The leg of a 13 kg drone is a 22 mm tube that leans 15 degrees, foot outward; this piece fixes its top under the hub. The datum is the point where the tube's axis meets the hub plate's underside, x outboard, y forward. The tube ends 8.1 mm short of it along the axis, and has a 4.5 mm cross hole, parallel to y, 20 mm below its end. Above the 2.5 mm plate, a bracket offers M3 threads 11 mm deep at x = -10.3 and 11.7, y = ±17.5. The plate ends at x = 17.7, and the bracket's cheeks hang down past it from x = 23.7 outward. A hard landing pushes up with 750 N at the foot, 115 mm outboard. A bent leg has to be changed in the field while this piece stays on. 240 are made a year.

The landing load tries to prise the inboard edge off the plate. The flange reaches 2 mm past the plate, so it tips about the plate's edge: 750 N x 97 mm puts some 1.2 kN in each inboard screw, which a class 12.9 M3 takes easily. I mill the socket in one piece from 6061-T6.

The flange is 38 x 46 mm, cut off level at 15 degrees to the barrel, so it is thick inboard and thin outboard. Each screw head sits in a spot-face that leaves 4 mm of metal under it. M3 x 16 screws then reach 9.5 mm into the bracket.

The barrel is 30 mm across and reaches 38 mm down the tube's axis, bored 22.15 mm to a blind end that stops the tube. One M4 bolt crosses it between flats 28 mm apart. It pins the tube and draws a 20 mm slit shut, so the leg has no play, yet comes off with one bolt. The bore is cut along the leg, and the flange afterwards on an angle plate.

The part in CadQuery (millimetres):

```python
"""Leg socket. The origin is the datum, but z runs up the tube's axis, so the plate's underside lies 15 degrees off the XY plane."""

import math
import cadquery as cq

HUB_Z = 440
M3_CLEAR = 3.4
M4_CLEAR = 4.5
LEAD_IN = 0.5
ROOT_R = 190
SLIT = 1.5
BRACKET_HOLES = [(x, y) for x in (-48, -26) for y in (-17.5, 17.5)]
LEAN, FOOT_X, FOOT_Z = 15, 267, 12
LEG_L = (HUB_Z - FOOT_Z) / math.cos(math.radians(LEAN))
STRUT_Z = 11
STRUT_L = 424
STRUT_BOLT = 20
SOCKET_D, SOCKET_FLATS, SOCKET_BORE, SOCKET_L, FLANGE, FLANGE_T, SOCKET_SLIT = 30, 28, 22.15, 38, (38, 46), 9, 20
FLANGE_R, SOCKET_SEAT, SOCKET_SPOT = 4, 4, 6.5  # corner radius, metal under the screw heads, their seats

LEG_TOP_X = FOOT_X - LEG_L * math.sin(math.radians(LEAN))
SOCKET_HOLES = [(ROOT_R + x - LEG_TOP_X, y) for x, y in BRACKET_HOLES]
STRUT_TOP = STRUT_Z + STRUT_L - LEG_L

lean = math.radians(LEAN)
level = cq.Plane(
    origin=(0, 0, 0),
    xDir=(math.cos(lean), 0, -math.sin(lean)),
    normal=(math.sin(lean), 0, math.cos(lean)),
)

flange = (
    cq.Workplane("XY")
    .box(*FLANGE, 2 * FLANGE_T)
    .edges("|Z")
    .fillet(FLANGE_R)
    .cut(cq.Workplane(level).box(80, 80, 30, centered=(True, True, False)))
)

socket_body = (
    cq.Workplane("XY", origin=(0, 0, -SOCKET_L))
    .circle(SOCKET_D / 2)
    .extrude(SOCKET_L - FLANGE_T)
    .intersect(cq.Workplane("XY").box(SOCKET_D + 2, SOCKET_FLATS, 3 * SOCKET_L))
)

tube_bore = (
    cq.Workplane("XZ")
    .polyline([
        (0, -SOCKET_L),
        (SOCKET_BORE / 2 + LEAD_IN, -SOCKET_L),
        (SOCKET_BORE / 2, -SOCKET_L + LEAD_IN),
        (SOCKET_BORE / 2, STRUT_TOP),
        (0, STRUT_TOP),
    ])
    .close()
    .revolve(360, (0, 0), (0, 1))
)

slit = cq.Workplane("XY", origin=(0, 0, -SOCKET_L)).box(
    2 * SOCKET_D, SLIT, SOCKET_SLIT, centered=(True, True, False)
)

bolt_hole = (
    cq.Workplane("XZ", origin=(0, 0, STRUT_TOP - STRUT_BOLT))
    .circle(M4_CLEAR / 2)
    .extrude(SOCKET_D / 2, both=True)
)

screw_holes = cq.Workplane(level).pushPoints(SOCKET_HOLES).circle(M3_CLEAR / 2).extrude(-SOCKET_SEAT)
screw_seats = (
    cq.Workplane(level)
    .workplane(offset=-SOCKET_SEAT)
    .pushPoints(SOCKET_HOLES)
    .circle(SOCKET_SPOT / 2)
    .extrude(-12)
)

result = (
    flange.union(socket_body)
    .cut(tube_bore)
    .cut(slit)
    .cut(bolt_hole)
    .cut(screw_holes)
    .cut(screw_seats)
)
```
